A 21 kg battery, 310 mm wide, 410 mm long and 115 mm high, rides on two parallel 38.1 mm square rails of an unsprung field robot, and needs a seat that keeps it from sliding along them. With the battery's centre as datum, the rails run lengthwise, centred 44.5 mm to one side and 66.5 mm to the other; between them, 219 mm ahead and behind, clamps offer M8 threads 28 mm either side of the rails' mid-line, and three straps round battery and rails take the upward loads. The seat must be light and stand rain and mud, and two are made a year.

The straps hold the battery down, so the tray only has to seat it and stop it from creeping lengthwise. A sheet of 5052-H32 aluminium, 3.04 mm thick, is enough, and it is light and doesn't rust through when the paint is scratched.

The sheet matches the battery's 310 x 410 mm. A 140 mm wide tab at each end reaches 28 mm further and takes two M8 screws into the clamps. The screws' heads stand about 7 mm beyond the battery's ends and are its end stops, so no raised lip is needed.

Two 220 x 120 mm windows take out weight and let water drain. A 100 mm wide bridge in the middle and a strip at each end remain across the rails and carry the load onto them. Everything is cut in one go, and the tray stays a flat sheet without bends. A 40 mm wide foot folded down at each end near one long side, 60 mm long beyond its bend, would carry nothing: it would hang 51 mm clear of the nearer rail and touch neither rails nor clamps. Two such feet would only add about 45 g and the work of bending.

The part in CadQuery (millimetres):

```python
"""Battery tray. A tab at each end is clamped to the rails, and the heads of its screws keep the battery from sliding along."""

import cadquery as cq

SHEET = 3.04
CLEAR = {3: 3.4, 4: 4.5, 5: 5.5, 6: 6.6, 8: 9, 10: 11}
TRACK = 1524
DECK_BOLT_X = 28
CLAMP_SPAN = 140
BATTERY_W = 310
BATTERY_L = 410
BATTERY_X = 751
TRAY_TAB = 14
TRAY_BOLTS = [(TRACK / 2 - BATTERY_X + i * DECK_BOLT_X, j * (BATTERY_L / 2 + TRAY_TAB)) for i in (-1, 1) for j in (-1, 1)]

tabs = (
    cq.Workplane("XY")
    .center(TRACK / 2 - BATTERY_X, 0)
    .rect(CLAMP_SPAN, BATTERY_L + 4 * TRAY_TAB)
    .extrude(SHEET)
    .edges("|Z")
    .fillet(6)
)

windows = (
    cq.Workplane("XY")
    .pushPoints([(0, y) for y in (-110, 110)])
    .rect(220, 120)
    .extrude(SHEET)
    .edges("|Z")
    .fillet(20)
)

tray = (
    cq.Workplane("XY")
    .rect(BATTERY_W, BATTERY_L)
    .extrude(SHEET)
    .union(tabs)
    .pushPoints(TRAY_BOLTS)
    .circle(CLEAR[8] / 2)
    .cutThruAll()
    .cut(windows)
)

result = tray
```
